The underside of a tilting machine body has a round opening that must be closed against spatter, yet opened now and then to change welding-current brushes. The body's rim is 280 mm outside and 246 inside, with a rubber gasket on it and eight M5 threads on a 260 mm circle, the first at 22.5°.

The same piece carries the brush gear from inside: a plastic holder with three M6 threads on a 176 mm circle, the first at 60°, and a central cup, 132 mm in diameter, that must reach through to the outside. The holder and its parts weigh about 2 kg, and its springs push outward with 4 × 32 = 128 N. The body tips 90° each way. It is earthed, and its screws must earth whatever closes the opening. Plan for 200 a year.

Carrying the brush gear on the cover means one set of screws brings everything down together. The load is only 128 N plus about 20 N of weight, and it acts on a ring just 42 mm inside the rim screws. A flat disc of 3 mm DC01 is stiff enough and still presses evenly on the gasket, so it needs no bends or ribs.

It is laser cut in one pass, deburred and powder-coated, with a 12 mm spot masked round each of the eight rim holes on the outer face. Gasket and coating both insulate, so the rim screws' heads must seat on bare metal to earth the cover. The diameter is 280 mm, flush with the body, so no lip stands out. The centre hole is 132.5 mm: the cup drops through with 0.25 mm all round, and little dust gets past. Eight holes of 5.5 mm match the rim and three of 6.6 mm the holder; the two circles are far enough apart that the gasket seals outside the holder's screws.

The part in build123d (millimetres):

```python
"""Service cover."""

from math import cos, radians, sin
from build123d import *

CLEAR = {4: 4.5, 5: 5.5, 6: 6.6, 8: 9, 10: 11, 12: 13.5}
BELLY_D = 280
SERVICE_PCD = 260
SERVICE_SCREWS = 8
LID_T = 3
BRUSH_PLATE_PCD = 176
CUP_D = 132
CUP_PLAY = 0.5


def polar(r, angle):
    return r * cos(radians(angle)), r * sin(radians(angle))


def circle_of(pcd, count, start=0):
    """The places of a hole circle."""
    return [polar(pcd / 2, start + k * 360 / count) for k in range(count)]


def post(d, height, mode=Mode.ADD):
    """A cylinder that stands on each current place."""
    Cylinder(d / 2, height, align=(Align.CENTER, Align.CENTER, Align.MIN), mode=mode)


SERVICE_HOLES = circle_of(SERVICE_PCD, SERVICE_SCREWS, 22.5)


def round_lid(d, bore, thickness, *patterns):
    """A flat disc or ring with hole patterns (diameter, places)."""
    with BuildPart() as part:
        post(d, thickness)
        if bore:
            Hole(bore / 2)
        for size, places in patterns:
            with Locations(*places):
                Hole(size / 2)
    return part.part


BRUSH_PLATE_HOLES = circle_of(BRUSH_PLATE_PCD, 3, 60)

result = round_lid(BELLY_D, CUP_D + CUP_PLAY, LID_T, (CLEAR[5], SERVICE_HOLES), (CLEAR[6], BRUSH_PLATE_HOLES))
```
